A robot's bumper needs to be pressed forward on its left side, as seen by someone who faces the robot's front, and to report a touch; one pivoting part shall do both. Origin: the pivot post's foot; x outward to the left, y backward, z up. The post is about 5 mm in diameter, and a 7 mm washer closes it at z = 5.2. The bumper's inner wall is an arc of 141.5 mm radius about x = -42, y = 119, and moves back by up to 4 mm. It should be touched near x = 35. A compression spring, 5 mm outside and 4.1 inside, 22 mm free, 0.39 N/mm, lies along x at y = 20.5, z = 2.5, with its fixed end at x = -24. A light barrier has a slot 5 mm wide along x, at y = 29, from z = 11.5 to 19, with its beam at x = 0. The beam is blocked at rest and must open by 1.5 mm of bumper travel. 50,000 a year.

The spring acts across the robot and the bumper along it, so the part is an L-shaped lever. I mould it in acetal, which turns on a plastic post and slides on the bumper without grease.

The outer limb ends in a round nose, 6 mm across, centred at x = 35, y = 3.95, where it just meets the wall. On the rear limb, a seat 6.5 mm inward of the axis shortens the spring to 17.5 mm, or 1.8 N; that is 1.8 x 20.5 / 35 = 1 N at the bumper. A 3.4 mm peg keeps the coil in place.

At y = 29 a flag, 2 mm thick, rises to z = 17. Its edge stands 0.7 mm past the beam, so with stiff limbs the beam's centre would be free after 0.7 x 35 / 29 = 0.8 mm of travel.

The limbs are 4 x 5 mm. At full travel the spring gives 2.7 N, and 2.7 x 20.5 / 13.3 mm³ is 4 MPa. For strength 3 mm would do, but the limbs also bend under the resting spring. At 2700 MPa and 5 x 3³ / 12 = 11.25 mm⁴, a 3 mm outer limb, 31 mm clear of the hub, would give by 1 x 31³ / (3 x 2700 x 11.25) = 0.33 mm at the nose, and the rear one by 0.15 mm at the flag, which is 0.18 mm at the bumper. With the flag's edge 1 mm past the beam, the beam would then open only after 1.7 mm, not 1.5 mm, and creep could add another 0.5 mm. With 4 mm limbs and the edge at 0.7 mm it opens after 0.7 x 35 / 29 + 0.5 x (3 / 4)³ = 1.1 mm, or 1.3 mm after creep. The pivot bore is 5.25 mm.

The model, in build123d:

```python
"""Left bumper arm. It is drawn for the right side, with x outward, and mirrored at the end, so outward is -x in the result."""

import math
from build123d import *

RIB_DRAFT = 0.6
LEVER_AT, LEVER_Z, LEVER_H, LEVER_NOSE, NOSE_R, LEVER_TAIL = (42, -119), 34, 5, (35, 3.95), 3, 29  # sprung arms
LEVER_JOURNAL = 5
LEVER_SEAT = 6.5
FLAG_Z = 51
FLAG_COVER = 0.7  # how far the flag's edge stands past the beam; the limbs' bending adds to it
CASTER_Y = -98.5


def tan(degrees):
    return math.tan(math.radians(degrees))


def Prism(outline, z0, z1, draft=0, mode=Mode.ADD):
    """An outline at z0, carried to z1; its sides lean in by the draft on the way."""
    solids = [Solid.extrude(face.moved(Pos(0, 0, z0)), (0, 0, z1 - z0)) for face in outline.faces()]
    if draft:
        neutral = Plane((0, 0, z0), z_dir=(0, 0, z1 - z0))
        solids = [s.draft([f for f in s.faces() if abs(f.normal_at().Z) < 0.5], neutral, draft) for s in solids]
    return BasePartObject(Part(solids), mode=mode)


def Block(x0, x1, y0, y1, z0, z1, draft=0, r=0, mode=Mode.ADD):
    """A rectangle with corners of radius r at z0, carried to z1."""
    with BuildSketch() as outline:
        with Locations(((x0 + x1) / 2, (y0 + y1) / 2)):
            RectangleRounded(abs(x1 - x0), abs(y1 - y0), r) if r else Rectangle(abs(x1 - x0), abs(y1 - y0))
    return Prism(outline.sketch, z0, z1, draft, mode)


def Post(d, tip, root, draft=RIB_DRAFT, mode=Mode.ADD):
    """A round boss, d across at its tip and wider by the draft toward its root."""
    high, plane = abs(root - tip), Plane((0, 0, tip), x_dir=(0.6, 0.8, 0), z_dir=(0, 0, root - tip))
    solid = Solid.make_cone(d / 2, d / 2 + high * tan(draft), high, plane) if draft else Solid.make_cylinder(d / 2, high, plane)
    return BasePartObject(solid, mode=mode)


def Bore(d, mouth, floor, draft=0):
    """A round hole, d across at its mouth and narrower by the draft toward its floor."""
    return Post(d, mouth, floor, -draft, Mode.SUBTRACT)


def Rod(d, start, end, mode=Mode.ADD):
    """A cylinder from one point to another."""
    way = Vector(end) - Vector(start)
    return BasePartObject(Solid.make_cylinder(d / 2, way.length, Plane(start, z_dir=way)), mode=mode)


def ribs_through(points, width):
    """The outline of a rib that runs through the points."""
    with BuildSketch() as outline:
        with BuildLine():
            Polyline(*points)
            offset(amount=width / 2, kind=Kind.INTERSECTION)
        make_face()
    return outline.sketch


def make_right_bumper_arm():
    """Its nose lies on the bumper's wall, a spring presses its tail, and its flag shades a light barrier until the bumper is pushed."""
    seat = CASTER_Y - LEVER_AT[1]
    with BuildPart() as arm:
        Prism(ribs_through([(0, LEVER_TAIL + 1.5), (0, 0), (22, 0), LEVER_NOSE], 4), 0, LEVER_H)  # wide for stiffness, so that the beam opens in time
        Post(LEVER_JOURNAL + 3.6, 0, LEVER_H, 0)
        with Locations(LEVER_NOSE):
            Post(2 * NOSE_R, 0, LEVER_H, 0)
            Bore(NOSE_R - 0.5, 0, LEVER_H)
        Block(-LEVER_SEAT, 0, seat - 1.5, seat + 1.5, 0, LEVER_H)
        Block(-LEVER_SEAT, 1.5 - LEVER_SEAT, seat - 3, seat + 3, 0, LEVER_H)
        Rod(3.4, (-LEVER_SEAT, seat, LEVER_H / 2), (-LEVER_SEAT - 3, seat, LEVER_H / 2))
        Block(-1.5, FLAG_COVER, LEVER_TAIL - 1, LEVER_TAIL + 1, LEVER_H, FLAG_Z - LEVER_Z, RIB_DRAFT)
        Bore(LEVER_JOURNAL + 0.25, 0, LEVER_H)
    return arm.part


shape = make_right_bumper_arm()
plane = Plane.YZ

with BuildPart() as other:
    add(shape.mirror(plane))

result = other.part
```
